The rail-mounted controls of a chemical cabinet, about 6 kg with their ducts, are wired on this plate at the bench. It then goes flat through a side opening onto a polypropylene wall, at 15 to 40 °C. Zero is the pattern's middle, in mm to the rear and up. The opening runs from -229 to 237 and ±288. Wall threads, M5: ±173, at -272 and 248, in two upright cleats, 24 wide, that hold the plate 20 off the wall. Three rails, at 174, -4 and -145: M4 at 0 and ±150. Four level ducts, at 271, 77, -85 and -205: M4 at ±150. Two upright ducts, at ±205: M4 at heights 0 and ±225. Four circuit boards, centred at -101, -25, 51 and 127, height -257: M3 on 62 x 42. Earth bolt, M6 with a nut behind: -149, -270. Duct screws reach 4 mm into the plate. Rails, ducts and boards are fitted from the front. 25 a year.

The opening sets the outline. At 450 x 568 mm the wired plate passes with 4 mm to spare above, below and at its tighter side.

I laser-cut it from 5052-H32 aluminium, flat and without bends, and leave it bare so that the earth bolt's serrated washer bites into metal. Sheet 4 mm thick weighs 2.7 kg. It gives an M4 screw more than five turns of thread, so rails, ducts and boards are screwed straight into the plate from the front, with no nuts behind. The duct screws end flush with its back. The small threads are drilled and tapped after cutting.

The four wall holes are 7 mm for M5 screws. Polypropylene grows much more than aluminium: over the 625 mm between diagonally opposite screws, 25 K makes about 2 mm of difference, or 1 mm at each end. The holes as drawn allow just that 1 mm, and leave nothing for threads that lie a little off. Before the plate is made, they must grow to 8 mm, with a washer 15 mm wide under each screw's head. They then allow 1.5 mm, so the plate neither buckles nor drags on its screws.

CAD program (FreeCAD, mm):

```python
"""Electrical plate: x to the rear, y up, front face at z = 0. The brief's zero lies at x = 541, y = 630."""

import FreeCAD as App
import Part
from FreeCAD import Vector

SIDES = (-1, 1)
PLATE = (316, 766, 346, 914)
PLATE_T = 4
PLATE_Y = sum(PLATE[:2]) / 2
PLATE_Z = sum(PLATE[2:]) / 2
PLATE_SCREWS_Y, PLATE_SCREWS_Z, PLATE_EARTH = (368, 714), (358, 878), (392, 360)
DIN_Z = (804, 626, 485)
FIXING_PITCH = 150
DUCTS_Z = (901, 707, 545, 425)
UPRIGHT_W = 40
UPRIGHTS_Y = (PLATE[0] + UPRIGHT_W / 2, PLATE[1] - UPRIGHT_W / 2)
BOARD_HOLES = (62, 42)
BOARDS_Y = (440, 516, 592, 668)
BOARD_Z = 373
CLEAR = {3: 3.4, 4: 4.5, 5: 5.5, 6: 6.6, 8: 9}  # ISO 273 medium


def span(x0, x1, y0, y1, radius=0):
    """A plate by its edges, with its top at z = 0."""
    box = Part.makeBox(x1 - x0, y1 - y0, PLATE_T, Vector(x0, y0, -PLATE_T))
    if radius:
        upright = [e for e in box.Edges if e.BoundBox.ZLength > PLATE_T / 2]
        box = box.makeFillet(radius, upright)
    return box


def holes(d, points):
    """Cutters for round holes through the plate."""
    return [Part.makeCylinder(d / 2, PLATE_T + 2, Vector(x, y, -PLATE_T - 1)) for x, y in points]


def corners(w, h, x=0, y=0):
    return [(x + a * w / 2, y + b * h / 2) for a in SIDES for b in SIDES]


def row(pitch, count, y=0):
    return [((k - (count - 1) / 2) * pitch, y) for k in range(count)]


PLATE_SCREWS = [(y, z) for y in PLATE_SCREWS_Y for z in PLATE_SCREWS_Z]
RAIL_SCREWS = [(PLATE_Y + x, z) for z in DIN_Z for x, _ in row(FIXING_PITCH, 3)]
DUCT_HOLES, UPRIGHT_HOLES = row(2 * FIXING_PITCH, 2), row(1.5 * FIXING_PITCH, 3)
DUCT_SCREWS = [(PLATE_Y + x, z) for z in DUCTS_Z for x, _ in DUCT_HOLES] + [(y, PLATE_Z + x) for y in UPRIGHTS_Y for x, _ in UPRIGHT_HOLES]
BOARD_POSTS = [p for y in BOARDS_Y for p in corners(*BOARD_HOLES, y, BOARD_Z)]

plate = span(*PLATE, 5)
cutters = holes(7, PLATE_SCREWS)
cutters += holes(4, RAIL_SCREWS + DUCT_SCREWS)  # tapped
cutters += holes(3, BOARD_POSTS)  # tapped
cutters += holes(CLEAR[6], [PLATE_EARTH])
plate = plate.cut(cutters)

result = plate
Part.show(result)
```
